A soft sleeve inside a gripper cup closes round a bottle's neck when air at 2 bar fills the space behind it. The bottle has a 26 mm crown and a 30 mm neck and weighs up to 1 kg. Measure down from the top of the cup, which widens inside from 44 mm at the top to 50 mm at its mouth, 84 mm down; the mouth's end face is 56 mm across outside. There a screwed ring leaves a gap of 2.4 mm to clamp the sleeve. At its upper end the sleeve hangs on a nut with a 24 mm shank and a 31 mm head, whose upper face lies at 31 mm; air enters above it. Both ends must hold the air. Bottles arrive wet, sometimes with beer on them. The yearly number is 60,000.

The sleeve must be loose without air and tight with it. Its bore is 34 mm at the mouth, 2 mm clear of the neck all round, and 32 mm at the top, which still passes the nut's 31 mm head. That taper also frees it from the mould's core.

To close by 2 mm all round, the sleeve shrinks by 2 / 18.25 = 11 % at the middle of its wall. With a modulus of 4 MPa that takes up to 4 × 0.11 × 2.5 / 18.25 = 0.06 MPa of the air's 0.2 MPa. With the other 0.14 MPa, even 20 mm of neck is pressed with π × 30 × 20 × 0.14 = 264 N. With friction of 0.3 that holds 79 N, against 29 N for a bottle at 3 g.

The wall is 2.5 mm. At the mouth a 3 mm rim reaches out to 56 mm; the ring squeezes it to 2.4 mm, by 20 %. At the top a 3 mm collar has a 23 mm hole that stretches on to the 24 mm shank, and the air presses it down on the head, so it needs no clamp.

NBR is moulded by injection over a core; 60,000 a year pay for the tool.

CAD program (FreeCAD, mm):

```python
"""Membrane. A sleeve that the air in the cup presses round the bottle's neck and on to the nut's head; the mouth ring clamps its rim."""

import math
import FreeCAD as App
import Part
from FreeCAD import Vector

CUP_D, CUP_HIGH, CUP_NECK = 56, 84, 34  # takes a 26 mm crown finish
MEMBRANE_WALL, MEMBRANE_RIM, MEMBRANE_TOP = 2.5, 3, -28
CUP_NUT_D = 24


def half(points):
    """The half section (r, z) of a round piece; a third number rounds that corner."""
    corners = [Vector(p[0], 0, p[1]) for p in points]
    starts, ends, edges = [], [], []
    for i, p in enumerate(points):
        corner = corners[i]
        start = end = corner
        if len(p) > 2:
            radius = p[2]
            before = (corners[i - 1] - corner).normalize()
            after = (corners[(i + 1) % len(corners)] - corner).normalize()
            angle = before.getAngle(after) / 2
            start = corner + before * (radius / math.tan(angle))
            end = corner + after * (radius / math.tan(angle))
            middle = corner + (before + after).normalize() * (radius / math.sin(angle) - radius)
        starts.append(start)
        ends.append(end)
        if i > 0:
            edges.append(Part.LineSegment(ends[i - 1], start).toShape())
        if len(p) > 2:
            edges.append(Part.Arc(start, middle, end).toShape())
    edges.append(Part.LineSegment(ends[-1], starts[0]).toShape())
    return Part.Face(Part.Wire(edges))


def round_piece(profile):
    """A piece revolved from its half section."""
    return half(profile).revolve(Vector(0, 0, 0), Vector(0, 0, 1), 360)


NUT_SEAT = MEMBRANE_TOP - MEMBRANE_RIM  # the membrane hangs on the nut's head

r, w, z, hole = CUP_NECK / 2, MEMBRANE_WALL, -CUP_HIGH, CUP_NUT_D / 2 - 0.5

result = round_piece([
    (hole, MEMBRANE_TOP),
    (r + w - 1, MEMBRANE_TOP, 3),
    (r + w, z, 1),
    (CUP_D / 2, z),
    (CUP_D / 2, z - MEMBRANE_RIM),
    (r, z - MEMBRANE_RIM, 2),
    (r - 1, NUT_SEAT, 1),
    (hole, NUT_SEAT),
])
Part.show(result)
```
